- Fixes a bearing's inner ring to the hub of a turning robot finger from below, and drives that hub.
- Heights count from the inner ring's lower face, upward positive.
- Inner ring: 25 mm bore, 30.6 mm outside, 8 mm wide or up to 0.12 mm less. The outer ring beside it stands still.
- The hub fills the bore from above; its end face is at +3.6 mm, and its 29 mm collar lies on the inner ring's upper face. Four M2 screws come down through it in 2.2 mm holes on a 19 mm circle, at 0°, 90°, 180° and 270°, and end at -1.0 mm.
- A coupling tongue, 4.97 mm wide and 2.8 mm high, rises from a disc whose top is at -3.5 mm. It lies across the axis at 225°, 26 mm long, and the disc's 14 mm bore parts it in the middle.
- A wire sleeve, 11.96 mm outside, runs up the axis.
- Peak torque: 3.0 N m.
- Ten a year.

The screws must squeeze the bearing ring, not the hub. The spigot is therefore 3.3 mm long and stops 0.3 mm short of the hub's end; with the narrowest ring 0.18 mm still remains.

The spigot is 24.97 mm across, to centre the piece in the bearing. The flange is 29 mm across, so it bears on nearly 2 mm of the inner ring and stays away from the fixed outer one. Spigot and shoulder are turned in one chucking from 6061-T6 bar, which keeps them square to each other.

The flange is 3 mm thick, and the 5 mm groove for the tongue cuts right through it; the spigot above holds the halves together. The four M2 threads lie 45° from the groove, with about 3 mm of metal between. The screws have play in the hub, so the drive goes by friction through the squeezed ring. With a friction of 0.15 at a radius of 13.6 mm, each screw must pull with 3.0 / (4 × 0.15 × 0.0136) = 368 N. Tightened to 0.2 N m, it pulls with about 0.2 / (0.2 × 0.002) = 500 N, which holds. A 12 mm bore passes the sleeve.

The part in CadQuery (millimetres):

```python
"""Clamp ring. The coupling's driven half. Its spigot centres it in the bearing, and its flange clamps the inner ring against the hub."""

import cadquery as cq

LEAD_IN = 0.3  # chamfer on the rims at both ends
BEARING_ID = 25
COLLAR_D = 29
GROOVE_W = 5
GROOVE_H = 3
GROOVE_TURN = 135
LEAD_BORE = 12  # with its liner, it passes a servo plug, 10.2 across its corners, beside another lead
CLAMP_FLANGE = GROOVE_H
CLAMP_SPIGOT = 3.3
CLAMP_PLAY = 0.03
SPACER_SLOT_TURN = GROOVE_TURN + 90
HUB_PCD = 19
HUB_SCREWS = 4

slot = (
    cq.Workplane("XY")
    .box(2 * COLLAR_D, GROOVE_W, GROOVE_H, centered=(True, True, False))
    .translate((0, 0, -GROOVE_H))
    .rotate((0, 0, 0), (0, 0, 1), SPACER_SLOT_TURN)
)

clamp = (
    cq.Workplane("XY")
    .circle(COLLAR_D / 2)
    .extrude(-CLAMP_FLANGE)
    .faces(">Z")
    .workplane(origin=(0, 0, 0))
    .circle((BEARING_ID - CLAMP_PLAY) / 2)
    .extrude(CLAMP_SPIGOT)
    .faces(">Z")
    .workplane(origin=(0, 0, 0))
    .hole(LEAD_BORE)
    .faces("<Z or >Z")
    .edges()
    .chamfer(LEAD_IN)
    .cut(slot)
    .faces(">Z")
    .workplane(origin=(0, 0, 0))
    .polarArray(HUB_PCD / 2, 0, 360, HUB_SCREWS)
    .hole(2)  # M2
)

result = clamp
```
